One lies on each end of a motor's stator stack, 4,000 a year in all, keeping 0.49 mm enamelled wire 2 mm away from the steel and holding the coils in place while they are wound and afterwards. The stack has a 28 mm bore and twelve teeth 3.6 wide, whose slots reach 22.6 mm from the axis and must stay open for the coils and their liners, which are 0.2 mm thick and stand 2 mm out of each end of the stack; each coil lies between radii of 16 and 21.4 and stands up to 3 mm off its support. M3 screws pass on a 50 mm circle, in line with four of the teeth, and the insulation is class B.

Creepage sets the plate: 2 mm thick, covering the teeth and the inner edge of the ring behind them, with the slots cut to the stack's own outline. PBT with 30 % glass, grade V0, is moulded in one half against a flat plate, since every feature rises from one side.

The coils would slip off a bare plate. An outer wall, 1.1 thick, rises to 5 mm, level with the highest end turns. On each tooth's tip a post, 1.1 thick and 3.4 wide, stops the coil from sliding into the bore.

The outside has twelve flats instead of a circle. A flat lies behind each tooth, 23.2 mm from the axis, so an M3 screw on the 50 mm circle, whose near side is at 23.5, still passes. Walls and posts have 1° of draft.

The model, in CadQuery:

```python
"""End insulator. Covers the teeth's ends; a wall outside and a post on each tooth keep the coils in place."""

import math
import cadquery as cq

STATOR_BORE = 28
TEETH = 12
TOOTH_W = 3.6
SLOT_MOUTH = 2
SLOT_LIP, SLOT_TOP, TOOTH_ROOT, SLOT_R = 14.8, 15.4, 21.8, 0.5
LINER_T = 0.2
INSULATOR_T = 2
INSULATOR_AF = 46.4
GUARD_H = 5
GUARD_T = 1.1
TOOTH_ANGLE = 360 / TEETH


def polar(radius, angle):
    return radius * math.cos(math.radians(angle)), radius * math.sin(math.radians(angle))


def lean(height, angle):
    return height * math.tan(math.radians(angle))


def slot_side(radius):
    """Half the width of a slot between two parallel-sided teeth."""
    return lean(radius, TOOTH_ANGLE / 2) - TOOTH_W / 2 / math.cos(math.radians(TOOTH_ANGLE / 2))


def over_corners(apothem):
    """Diameter over the corners of a dodecagon."""
    return 2 * apothem / math.cos(math.radians(TOOTH_ANGLE / 2))


SLOT_BOTTOM = TOOTH_ROOT / math.cos(math.radians(TOOTH_ANGLE / 2))
SLOT_CORNER = polar(math.hypot(TOOTH_ROOT, TOOTH_W / 2), TOOTH_ANGLE / 2 - math.degrees(math.atan(TOOTH_W / 2 / TOOTH_ROOT)))
SLOT_HALF = [(STATOR_BORE / 2 - 1, SLOT_MOUTH / 2), (SLOT_LIP, SLOT_MOUTH / 2), (SLOT_TOP, slot_side(SLOT_TOP)), SLOT_CORNER]
SLOT = [*[(u, -v) for u, v in SLOT_HALF], (SLOT_BOTTOM, 0), *SLOT_HALF[::-1]]

slot = (
    cq.Workplane("XY")
    .polyline(SLOT)
    .close()
    .extrude(INSULATOR_T)
    .edges("|Z")
    .filter(lambda edge: edge.Center().x > SLOT_TOP + 1)
    .fillet(SLOT_R)
)
slots = cq.Workplane("XY").polarArray(0, 0, 360, TEETH).eachpoint(lambda loc: slot.val().moved(loc))
bore = cq.Workplane("XY").circle(STATOR_BORE / 2 + 0.1).extrude(INSULATOR_T)

# A flat behind each tooth.
guard_apothem = INSULATOR_AF / 2 - GUARD_T
recess = (
    cq.Workplane("XY", origin=(0, 0, INSULATOR_T))
    .polygon(TEETH, over_corners(guard_apothem - lean(GUARD_H - INSULATOR_T, 1)))
    .workplane(offset=GUARD_H - INSULATOR_T)
    .polygon(TEETH, over_corners(guard_apothem))
    .loft(ruled=True)
)

posts = (
    cq.Workplane("XY", origin=(0, 0, INSULATOR_T))
    .polarArray(SLOT_LIP + 0.1, TOOTH_ANGLE / 2, 360, TEETH)
    .rect(GUARD_T, TOOTH_W - 0.2)
    .extrude(GUARD_H - INSULATOR_T, taper=1)
)

insulator = (
    cq.Workplane("XY")
    .polygon(TEETH, over_corners(INSULATOR_AF / 2))
    .extrude(GUARD_H, taper=1)
    .cut(recess)
    .edges()
    .filter(lambda edge: abs(edge.Center().z - INSULATOR_T) < 1e-4)
    .fillet(LINER_T)
    .cut(bore)
    .cut(slots)
    .union(posts)
)

result = insulator
```
